- Joins a Luer adapter and a tube fitting, end to end, in a plastic robot arm.
- Arm: polypropylene, 15 mm thick, with a 9 mm hole, chamfered 0.4 mm at the top.
- From below: the adapter, M6. Its 11 mm shoulder stops on the arm's underside, and its thread ends 8 mm above that.
- From above: an M6 nipple with a ferrule that seals on the adapter's flat end. It needs 12 mm from the mouth to that end.
- Pull: 30 N downward each time a needle is stripped off.
- Push: 30 N upward each time a needle is picked up.
- The adapter is replaced now and then.
- Liquid at 2 bar passes inside; drips of dilute acid and alcohol are possible outside.
- 150 a year.

Threads cut in polypropylene would wear out as adapters are changed, so a metal bush carries them. Stainless 303 turns easily and stands the odd drip; the liquid itself stays in tube and adapter.

One M6 thread runs right through, which keeps the two fittings in line. The length adds up: 8 mm for the adapter and 12 for the nipple make 20, so the bush stands 5 mm above the arm.

That upper part is a 12 mm collar. It rests on the arm and takes the stripping pull: 30 N on the 23 mm² between the chamfers is 1.3 MPa, which polypropylene bears. Upward push goes from the adapter's shoulder straight into the arm.

The shank is a press fit in the 9 mm hole, and knurled so that it doesn't turn with the adapter. Turned to 9.05 mm and left plain, it would bite only 0.025 mm a side, too little to hold in plastic. A straight knurl of 0.5 mm pitch raises it to 9.3 mm over the crests, which bite 0.15 mm a side. The roots, at 8.8 mm, leave room for about a quarter of the plastic that the crests push aside. The rest widens the hole by some 0.09 mm, or 1%, which polypropylene bears. Under the collar a neck of 8.6 mm, 1 mm long, lets the knurling wheel run out. The wall outside the thread is 1.4 mm at the roots and 1.3 mm at the neck, so the knurl is rolled before the bore is drilled.

The part in CadQuery (millimetres):

```python
"""Arm bush. Its knurl keeps it from turning in the arm. The adapter's shoulder stops on its lower end, z = 0, and the adapter's end is the floor of the port above."""

import math
import cadquery as cq

LEAD_IN = 0.4


def sin(angle):
    return math.sin(math.radians(angle))


def cos(angle):
    return math.cos(math.radians(angle))


def polar(radius, angle):
    return radius * cos(angle), radius * sin(angle)


ARM_T = 15
ADAPTER_THREAD = (2, 8)
ARM_BUSH_D, ARM_BUSH_FLANGE_D, PLASTIC_PRESS = 9, 12, 0.05  # adapter and nipple screw into one steel bush
FITTING_DEPTH = 12
TURNED_D, KNURL_PITCH = ARM_BUSH_D + PLASTIC_PRESS, 0.5
KNURL_D, KNURL_ROOT_D = TURNED_D + KNURL_PITCH / 2, TURNED_D - KNURL_PITCH / 2  # rolling raises the crests as far as it sinks the roots
KNURL_RIDGES = round(math.pi * TURNED_D / KNURL_PITCH)
NECK_D, NECK_L = 8.6, 1  # the knurl runs out into it
BORE_D = 6

ARM_BUSH_L = ADAPTER_THREAD[1] + FITTING_DEPTH

body = (
    cq.Workplane("XZ")
    .polyline([
        (BORE_D / 2, 0),
        (KNURL_D / 2 - LEAD_IN, 0),
        (KNURL_D / 2, LEAD_IN),
        (KNURL_D / 2, ARM_T - NECK_L),
        (NECK_D / 2, ARM_T - NECK_L),
        (NECK_D / 2, ARM_T),
        (ARM_BUSH_FLANGE_D / 2 - LEAD_IN, ARM_T),
        (ARM_BUSH_FLANGE_D / 2, ARM_T + LEAD_IN),
        (ARM_BUSH_FLANGE_D / 2, ARM_BUSH_L - LEAD_IN),
        (ARM_BUSH_FLANGE_D / 2 - LEAD_IN, ARM_BUSH_L),
        (BORE_D / 2, ARM_BUSH_L),
    ])
    .close()
    .revolve(360, (0, 0), (0, 1))
)

# all that lies outside the knurl's ridges; their flanks would meet 0.05 above the crests, which are blunt
grooves = (
    cq.Workplane("XY")
    .circle(ARM_BUSH_FLANGE_D / 2)
    .polyline([polar((KNURL_D / 2 + 0.05, KNURL_ROOT_D / 2)[k % 2], 180 * k / KNURL_RIDGES) for k in range(2 * KNURL_RIDGES)])
    .close()
    .extrude(ARM_T - NECK_L / 2)
)

result = body.cut(grooves)
```
